- Insulating body of a push-in terminal block, set every 5.2 mm along a rail. It holds the parts below. x runs from mid-length, y from the side the bar and springs enter, z from 6 mm under the top of the rail's lips.
- Rail: 35 ± 0.3 mm, lips 1 mm thick; a screwdriver frees it.
- Copper bar: 1 mm thick, y 0.1 to 4.6, underside z 16; cages x ±9.55 to ±20.7, top z 25.2.
- Springs: 3.3 mm wide, loops 2.9 mm inside, centred x ±12.15, z 26.5.
- Buttons: heads 3.8 mm square, 3.35 high, at x ±13.4, y 2.55, top z 35; stroke 2.15; barb 0.55 beyond the outer face, top z 28.45.
- Wires: x ±18.5, collars to 4.7 mm.
- Bridge pins: x −7.1 and −2.6. Probe: 2 mm, x −10.7. Tag: 6.5 mm, x 4.95.
- 800 V, flame class V-0; 2,000,000 a year.

A 4.7 mm collar in a 5.2 mm pitch leaves no room for two side walls, so one side stays open and the funnels break through it as slots. The closed side is 0.4 mm thick at the funnel mouths and 0.6 mm behind the copper.

PA6 V0 insulates, is a V-0 grade and lets the rail foot be moulded on. The mould opens across the width. One slide from the top forms the funnels, button channels, probe hole and bridge shafts, all with draft.

The right hook is rigid; the left foot is slotted into two thin legs. Its catch has a 30° ramp that takes up the rail's tolerance.

Posts of 2.6 mm carry the spring loops, with tapered noses to guide them on. In each button channel a step at z 29.5 ends the stroke, and a ledge at z 28.45 holds the barb. The gate sits in a 0.5 mm deep dimple, so its stub can't push the next block away.

The part in build123d (millimetres):

```python
"""Housing."""

from math import degrees, radians, tan
from build123d import *

LENGTH, WIDTH, TOP = 48.5, 5.2, 35
END = LENGTH / 2
DRAFT = 0.5
RIM = 0.8
DEPTH = 4.6  # of the chambers, to the back wall
MID = 2.55  # plane of buttons and shafts
LOW_RIBS = 2.4  # set back from the open side
WEB_Y, WEB = 2.1, 1.0  # the base's web
PLAY = 0.1  # a side at the cages; half of it at the inner tabs, which locate the bar, and half as much again at the buttons
LEAD_IN = 0.25  # at the bar's seats, the posts and the contact tabs
EJECTOR_D, EJECTOR_MARK = 1.2, 0.05
EJECTORS = [(-20.8, 34.2), (-16.1, 34.2), (10.7, 34.2), (16.1, 34.2), (20.8, 34.2), (0.4, 32.7), (-4.85, 28.2), (-0.6, 23.7),
            (-0.3, 19.1), (-7.1, 13.3), (-2.6, 13.3), (-22.9, 17.4)]
RAIL_Z, RAIL_RECESS, LIP_SLOT, CATCH = 6, 35.2, 1.15, 1.3
RAIL_X, LIP_Z = RAIL_RECESS / 2, RAIL_Z - LIP_SLOT
RAIL_LIP, RAIL_GRIP, RAMP = 1, 34.55, 30  # a ramp on the sprung catch meets the lip's corner at this width, and draws the rail against floor and hook
RAMP_X = RAIL_X - RAIL_GRIP + (LIP_SLOT - RAIL_LIP) / tan(radians(RAMP))
RAMP_Z = LIP_Z + (RAIL_X + RAMP_X) * tan(radians(RAMP))
FOOT_Z = 12.3
GRIPS = [(-1, 13, 23.5, 18.7, 5), (1, 19, 23.4, 17.4, 8)]
RIDGE_R, RIDGE_PITCH = 0.33, 1.25
FUNNEL_X, FUNNEL_Y, MOUTH = 18.5, 2.4, (5.3, 4.8)
SLOT_W, SLOT_Z = 2.6, 28.5  # the slot runs on until the wall before the funnel is thick enough to fill
SOCKET_Z = 27.2  # where insulation stops, so that an 8 mm end passes the gripping edge
FUNNEL = [(FUNNEL_Y, TOP, *MOUTH), (FUNNEL_Y, 33.8, 5, 4.78), (FUNNEL_Y, 29, 4.9, 4.7), (MID, SLOT_Z, 4.4, 4.4), (MID, SOCKET_Z, 4.35, 4.35)]
THROAT, THROAT_R, THROAT_Y, THROAT_Z = 3, 0.9, 2.6, 25.9  # square; clears gauge A3 of IEC 60947-1
TEST_X, TEST_HOLE, TEST_WALL_R, TEST_FLOOR = 10.7, (2.3, 2.6), 1.65, 27  # for a 2 mm probe, which lands on the spring's loop
BRIDGE_X, SHAFT_PITCH, SHAFT_TOP = -4.85, 4.5, 29.3
SHAFT_XS = [BRIDGE_X - SHAFT_PITCH / 2, BRIDGE_X + SHAFT_PITCH / 2]
SHAFT_ARMS = [(3.6, 2.4), (2.5, 3.8)]
SADDLE_R = 1.2  # in the rib between the shafts
WELL, WELL_Z = (2.2, 2), 12.3  # for the tips of a bridge's pins
SHAFTS_START, SHAFTS_END = BRIDGE_X - 4.1, BRIDGE_X + 4.1
MARKER_X = 4.95
BAR_T, BAR_R = 1, 0.8
BAR_Z = 16
BAR_TOP = BAR_Z + BAR_T
BEND_R = BAR_R + BAR_T
CAGE_IN, CAGE_OUT, CAGE_TOP = 9.55, 20.7, 25.2
WALL_IN = CAGE_IN + BEND_R
HEEL_TAB_TOP = 22.7
CONTACT_X = CAGE_OUT - BAR_T
THROAT_X = CONTACT_X + PLAY - THROAT / 2  # the throat's outer wall stands behind the contact face, so the wire lies on metal alone
PINCH = 0.02  # interference under the housing's two toes, which the draft raises to 0.1 at the back wall
POST_X, POST_Z, POST_D = 12.3, 26.5, 2.6
SPRING_W = 3.3
BUTTON_X, HEAD_L, BUTTON_W = 13.4, 3.8, 3.8
HEAD_H, STROKE = 3.35, 2.15  # the stroke opens the clamp by 2.5
STOP_X, STOP_Z = 13.4, TOP - HEAD_H - STROKE  # the step in the channel that the head lands on
BARB = 0.55
LEDGE_Z = 28.45
BARB_X = BUTTON_X + HEAD_L / 2 + BARB
CEILING_Z, ROOF_Z = 18.6, CAGE_TOP + 0.25
SHELF_Z = 15.2  # underside of the shelf that the bar lies on
MOAT_X, MOAT_Z = 21.6, 14.9  # air gap between a cage and the grip, for creepage
HOLLOW_TOP, RIB_X0, RIB_X1, RIB_Z = 29.6, 6, 6.8, 19.5  # the ribbed hollow under the marker groove
GATE_SINK, GATE_TAPER = 0.5, 10
HOUSING_GATE, HOUSING_DIMPLE_D = (MARKER_X, WIDTH - GATE_SINK, 30.7), 1.3


def outline(corners):
    """A face through the corners, rounded where they have a radius."""
    with BuildSketch() as face:
        with BuildLine():
            FilletPolyline([c[:2] for c in corners], radius=[c[2] if len(c) == 3 else 0 for c in corners], close=True)
        make_face()
    return face.sketch


def mirrored(corners, about=0):
    return [(2 * about - x, *rest) for x, *rest in reversed(corners)]


def drafted(sketch, plane, depth):
    """The sketch sunk behind the plane (before it if depth is negative), narrowing by the draft."""
    solids = []
    for face in sketch.faces():
        with BuildPart() as prism:
            extrude(plane * face, depth, dir=-plane.z_dir)
            draft(prism.faces().filter_by(plane, reverse=True), plane, -DRAFT if depth > 0 else DRAFT)
        solids += prism.solids()
    return solids


def gate_dimple(gate, diameter):
    """A flat floor round the gate, widening out to the face."""
    with BuildPart() as dimple:
        with BuildSketch(Plane(gate, z_dir=(0, 1, 0))):
            Circle(diameter / 2)
        extrude(amount=GATE_SINK, taper=-GATE_TAPER)
    return dimple.part


def side_view():
    """The housing's outline, with its marker grooves, rigid hook, sprung foot and grips."""
    shoulder = [(23.05, TOP, 0.3), (23.05, 34.1, 0.3), (21.55, 34.1, 0.4), (22.7, 27.7, 0.5), (23.5, 27.7, 0.4), (END, 28.3, 0.2)]
    marker_lip = [(8.2, 31.85, 0.2), (8.2, 32.6, 0.2), (7.65, 33.1, 0.2), (8.5, 33.95, 0.3), (8.95, 33.55, 0.3), (9.85, 33.55, 0.4)]
    hook = [(END, 7.2, 1.5), (20.3, 0, 1.8), (17.9, 0, 1.8), (16.55, 2.2, 4),
            (RAIL_X - CATCH, LIP_Z - 0.1, 0.2), (RAIL_X, LIP_Z, 0.15), (RAIL_X, RAIL_Z, 0.1)]
    foot = [(-15.45, RAIL_Z, 0.4), (-13.85, FOOT_Z, 0.7), (-15.95, FOOT_Z, 1), (-RAIL_X, RAIL_Z, 2), (-RAIL_X, RAMP_Z, 0.4),
            (RAMP_X, LIP_Z), (CATCH - RAIL_X, LIP_Z, 0.1), (CATCH - RAIL_X, 3.3, 1.5), (-18.2, 0, 1.8), (-END, 0.3, 0.8), (-END, 4.1, 0.8),
            (-22.8, 4.1, 0.6), (-22.5, 3.2, 0.5), (-22.9, 2.5, 0.4), (-22.9, 1.6, 0.5), (-20.9, 1.6, 0.7), (-20.9, 6.5, 6),
            (-19.3, 12.7, 1.2), (-END, 12.7, 1.3)]
    # The chamfer beside the test hole is narrow, to leave that a wall
    middle = [(-9.1, TOP, 0.1), (SHAFTS_START, 33.7, 1), (SHAFTS_START, SHAFT_TOP),
              (SHAFTS_END, SHAFT_TOP), (SHAFTS_END, 33.8, 2), (-0.4, 34.8, 0.15), (0.05, 34.8, 0.15)]
    with BuildSketch() as view:
        add(outline(shoulder + hook + foot + mirrored(shoulder) + middle + mirrored(marker_lip, MARKER_X) + marker_lip + [(9.85, TOP, 0.2)]))
        # The slot that parts the sprung foot into two legs
        add(outline([(-18.65, FOOT_Z, 0.5), (-17.45, FOOT_Z, 0.5), (-18.75, 6.6, 6), (-19, 4.2, 0.8), (-17.9, 3.1, 0.8),
                     (-18.5, 1.45, 0.8), (-20.1, 1.45, 0.7), (-20.1, 6.6, 6)]), mode=Mode.SUBTRACT)
        for side, radius, x, z, ridges in GRIPS:
            span = degrees(RIDGE_PITCH * (ridges - 1) / radius)
            with Locations((side * (x + radius), z)):
                Circle(radius, mode=Mode.SUBTRACT)
                with PolarLocations(radius, ridges, 90 + 90 * side - span / 2, span, endpoint=True):
                    Circle(RIDGE_R)
    return view.sketch


def end_walls():
    """What the pockets leave standing behind the grips, with three bosses; an ejector pushes on the left one."""
    with BuildSketch() as walls:
        for side, radius, x, z, _ in GRIPS:
            with Locations((side * (x + radius), z)):
                Circle(radius + RIM)
        with Locations((-22.9, 17.4), (23.2, 20.6), (23.5, 13.3)):
            Circle(0.75)
    return walls.sketch


def base_pocket():
    """The hollow between the shelf and the rim of the base."""
    wall = END - RIM
    over_foot = [(-20.3, SHELF_Z), (-20.6, 14.95), (-wall, 14.95), (-wall, 13.5, 0.5), (-20.5, 13.5, 2), (-19.5, 13.25, 2), (-12.75, 13.25, 1.1)]
    in_hook = [(-14.35, 6.9, 0.3), (18.55, 6.9, 1), (18.55, 4.1, 0.6), (17.3, 3.8, 0.3), (18.3, 0.95, 0.9), (19.85, 0.95, 0.9), (wall, 7.4, 1)]
    under_shelf = [(wall, SHELF_Z), (11.4, SHELF_Z, 0.3), (11.4, 14.1, 0.4), (-0.1, 14.1, 0.3), (-0.3, 11.4, 0.9), (-9, 11.4, 0.9), (-9.3, SHELF_Z, 0.5)]
    with BuildSketch() as pocket:
        add(outline(over_foot + in_hook + under_shelf))
        add(end_walls(), mode=Mode.SUBTRACT)
        with Locations((18.1, SHELF_Z + 0.1)):
            Circle(0.45, mode=Mode.SUBTRACT)
    return pocket.sketch


def chambers():
    """The rooms that open to the side: cages, springs, bar and the ribbed hollow."""
    tab, rib, barb = CAGE_IN - PLAY / 2, CAGE_OUT + PLAY, BARB_X + PLAY
    wall, toe, step = END - RIM, BAR_TOP - PINCH, HEEL_TAB_TOP + 0.15
    moat = [(MOAT_X, BAR_Z, 0.2), (MOAT_X, MOAT_Z), (wall, MOAT_Z), (wall, 27, 0.4), (22.4, 27.15, 0.4), (21.7, 28, 0.3), (21.1, 27, 0.3),
            (MOAT_X, 26.5, 0.3), (MOAT_X, 18.4, 0.2), (rib, 18.4, 0.2)]
    cage = [(rib, ROOF_Z, 0.2), (barb, ROOF_Z, 0.2), (barb, LEDGE_Z), (10.3, LEDGE_Z, 2), (10.3, step), (tab, step)]
    over_bar = [(tab, CEILING_Z), (1.2, CEILING_Z), (0.4, toe, 0.3), (SHAFTS_END, toe, 0.2), (SHAFTS_END, CEILING_Z),
                (-8.85, CEILING_Z), (-8.85, toe), (-tab, toe)]
    under_bar = [(0.1, BAR_Z), (0.1, 15, 0.3), (10.5, 15, 0.3), (10.6, BAR_Z)]
    keyhole = [(BRIDGE_X + 0.45, BAR_Z), (BRIDGE_X + 0.45, 15, 2), (BRIDGE_X + 0.65, WELL_Z, 0.55)]
    high_rib = [(3.2, CEILING_Z, 0.4), (RIB_X1, CEILING_Z, 0.5), (RIB_X1, 26.6, 0.3), (RIB_X0, 26.6, 0.3), (RIB_X0, RIB_Z, 0.2), (3.2, RIB_Z, 0.4)]
    low_ribs = [(0, BAR_TOP), (WALL_IN, BAR_TOP), (WALL_IN, POST_Z), (8.8, POST_Z), (8.8, RIB_Z), (RIB_X1, RIB_Z),
                (RIB_X1, TOP), (RIB_X0, TOP), (RIB_X0, RIB_Z), (0, RIB_Z)]
    with BuildSketch() as hollow:
        add(outline([(1.2, CEILING_Z), (1.2, 18), (10, 18), (10, step), (9.6, step), (9.6, 27.7, 2), (10.9, 28.8, 0.3),
                     (10.9, HOLLOW_TOP, 0.5), (0.4, HOLLOW_TOP, 1), (0.4, 19.6, 0.5), (1.6, 19.6, 0.3), (1.6, 19, 0.3)]))
        add(outline(high_rib), mode=Mode.SUBTRACT)
    with BuildSketch() as deep:
        add(hollow.sketch)
        add(outline(low_ribs), mode=Mode.SUBTRACT)
        with Locations((7.8, 24.3)):
            Rectangle(3, 0.6, mode=Mode.SUBTRACT)
        add(outline(moat + cage + over_bar + mirrored(moat + cage)))
        add(end_walls(), mode=Mode.SUBTRACT)
        add(outline(under_bar))
        add(outline(keyhole + mirrored(keyhole, BRIDGE_X)))
    return drafted(deep.sketch, Plane.XZ, DEPTH) + drafted(hollow.sketch, Plane.XZ, LOW_RIBS)


def level(z):
    return Plane((0, MID, z))


def top_openings():
    """Wire funnels, button channels, test hole and bridge shafts."""
    with BuildSketch() as channels:
        with Locations((-BUTTON_X, 0), (BUTTON_X, 0)):
            Rectangle(HEAD_L + 3 * PLAY, BUTTON_W + 3 * PLAY)
        with Locations((-TEST_X, 0), (TEST_X, 0)):
            Circle(TEST_WALL_R, mode=Mode.SUBTRACT)
    with BuildSketch() as stem_slots:
        add(channels.sketch)
        Rectangle(2 * STOP_X, WIDTH, mode=Mode.SUBTRACT)
    with BuildSketch() as shafts:
        with Locations([(x, 0) for x in SHAFT_XS]):
            for size in SHAFT_ARMS:
                Rectangle(*size)
    with BuildSketch() as guide:
        with Locations((SHAFT_XS[0] - SHAFT_ARMS[0][0] / 2, 0)):
            RectangleRounded(0.45, 2, 0.2)
    with BuildSketch() as throats:
        with Locations((-THROAT_X, THROAT_Y - MID), (THROAT_X, THROAT_Y - MID)):
            RectangleRounded(THROAT, THROAT, THROAT_R)
    with BuildPart() as openings:
        for side in (-1, 1):
            for y, z, length, width in FUNNEL:
                with BuildSketch(Plane((side * FUNNEL_X, y, z))):
                    Ellipse(length / 2, width / 2)
            with BuildSketch(Plane((side * THROAT_X, THROAT_Y, THROAT_Z))):
                Circle(THROAT / 2 - PLAY)
            loft(ruled=True)
        add(drafted(throats.sketch, level(SOCKET_Z), SOCKET_Z - CAGE_TOP))
        with BuildSketch(Plane.YZ.offset(SHAFT_XS[0])), Locations((MID, SHAFT_TOP + 0.3)):
            Circle(SADDLE_R)
        extrude(amount=SHAFT_PITCH)
        with BuildSketch(level(TOP)), Locations((-TEST_X, 0)):
            Ellipse(TEST_HOLE[0] / 2, TEST_HOLE[1] / 2)
        with BuildSketch(level(TEST_FLOOR)), Locations((-TEST_X, 0)):
            Ellipse(TEST_HOLE[0] / 2 - 0.07, TEST_HOLE[1] / 2 - 0.2)
        loft()
        add(drafted(channels.sketch, level(TOP), TOP - STOP_Z))
        add(drafted(stem_slots.sketch, level(TOP), TOP - LEDGE_Z + 0.3))
        add(drafted(shafts.sketch, level(SHAFT_TOP), SHAFT_TOP - CEILING_Z + 0.3))
        add(drafted(guide.sketch, level(TOP), TOP - SHAFT_TOP + 0.5))
    return openings.part


def wells():
    with BuildSketch() as pins:
        with Locations([(x, 0) for x in SHAFT_XS]):
            Rectangle(*WELL)
    return drafted(pins.sketch, level(CEILING_Z + 0.3), CEILING_Z + 0.3 - WELL_Z)


def side_recesses():
    """The shallower hollows of the open side: base, funnel slots, grooves, the dish in the web and the ejectors' marks."""
    with BuildSketch() as slots:
        with Locations((-FUNNEL_X, TOP), (FUNNEL_X, TOP)):
            RectangleRounded(SLOT_W, 2 * (TOP - SLOT_Z), 1.1)
    with BuildSketch() as grooves:
        add(outline([(-10.85, 34.3, 0.3), (-9.7, 34.3, 0.5), (-9.7, 28.4, 0.5), (-9.3, 27.7, 0.3), (-9.3, 26.7, 0.15), (-10.85, 29, 0.5)]))
        with Locations((BRIDGE_X, 23.9)):
            RectangleRounded(1.2, 6.9, 0.2)
    with BuildSketch() as nicks:  # over the contact tabs; they stop short of the throats
        add(outline([(CAGE_OUT + PLAY, 26.1, 0.2), (20.1, 26.1, 0.2), (19.3, CAGE_TOP - PLAY), (CAGE_OUT + PLAY, CAGE_TOP - PLAY)]))
        mirror(about=Plane.YZ)
    with BuildSketch() as marks:
        with Locations(EJECTORS):
            Circle(EJECTOR_D / 2)
    with BuildSketch() as dish:
        with Locations((3.7, 10.2)):
            SlotOverall(5.1, 4.2, rotation=90)
            Rectangle(5, 4.8, mode=Mode.INTERSECT)
    return (drafted(base_pocket(), Plane.XZ, WEB_Y) + drafted(dish.sketch, Plane.XZ, WEB_Y + 0.4)
            + drafted(slots.sketch, Plane.XZ, 1.8) + drafted(grooves.sketch, Plane.XZ, 0.5)
            + drafted(nicks.sketch, Plane.XZ, 0.7) + drafted(marks.sketch, Plane.XZ, EJECTOR_MARK))


def lead_ins():
    """The chamfers on shelf, toes and ribs that guide the bar and its tabs into their seats."""
    with BuildPart() as chamfers:
        with BuildSketch(Plane.XZ):
            with Locations((0, BAR_Z + BAR_T / 2)):
                Rectangle(2 * CONTACT_X, BAR_T + 2 * LEAD_IN)
            with Locations([(side * (CAGE_IN + CAGE_OUT) / 2, (CEILING_Z + HEEL_TAB_TOP) / 2) for side in (-1, 1)]):
                Rectangle(CAGE_OUT - CAGE_IN + 2 * (PLAY + LEAD_IN), HEEL_TAB_TOP - CEILING_Z + 2 * (PLAY + LEAD_IN))
        extrude(amount=-2.5 * LEAD_IN, taper=30)
    return chamfers.solids()


def back_recess():
    with BuildSketch() as pocket:  # keeps the base's web thin
        add(base_pocket())
        with Locations((-END, SHELF_Z - 1), (END, BAR_Z)):
            Rectangle(6.6, 5.8, mode=Mode.SUBTRACT)
    with BuildSketch() as core_out:  # against sink beside the marker groove
        with Locations((9.8, 31.55)):
            RectangleRounded(1.5, 2.2, 0.5)
    closed_side = Plane.XZ.offset(-WIDTH)
    return (drafted(pocket.sketch, closed_side, WEB_Y + WEB - WIDTH) + drafted(core_out.sketch, closed_side, WEB - WIDTH)
            + gate_dimple(HOUSING_GATE, HOUSING_DIMPLE_D).solids())


def spring_posts():
    """The posts that the springs' loops bear on, each with a tail and a tapered nose."""
    with BuildSketch() as posts:
        with Locations((POST_X, POST_Z)):
            Circle(POST_D / 2)
            add(outline([(-0.6, -1), (0.75, -1.7, 0.4), (0.9, -0.5)]))
        mirror(about=Plane.YZ)
    with BuildPart() as standing:
        add(drafted(posts.sketch, Plane.XZ.offset(-DEPTH), -SPRING_W - PLAY))
        with BuildSketch(Plane.XZ.offset(SPRING_W + PLAY - DEPTH)), Locations((-POST_X, POST_Z), (POST_X, POST_Z)):
            Circle((POST_D - PLAY) / 2)
        extrude(amount=2 * LEAD_IN, taper=30)
    return standing.solids()


with BuildPart() as housing:
    add(drafted(side_view(), Plane.XZ, WIDTH))
    for room in [*chambers(), *side_recesses(), *lead_ins(), *back_recess(), *wells(), top_openings()]:
        add(room, mode=Mode.SUBTRACT)
    add(spring_posts())

result = housing.part
```
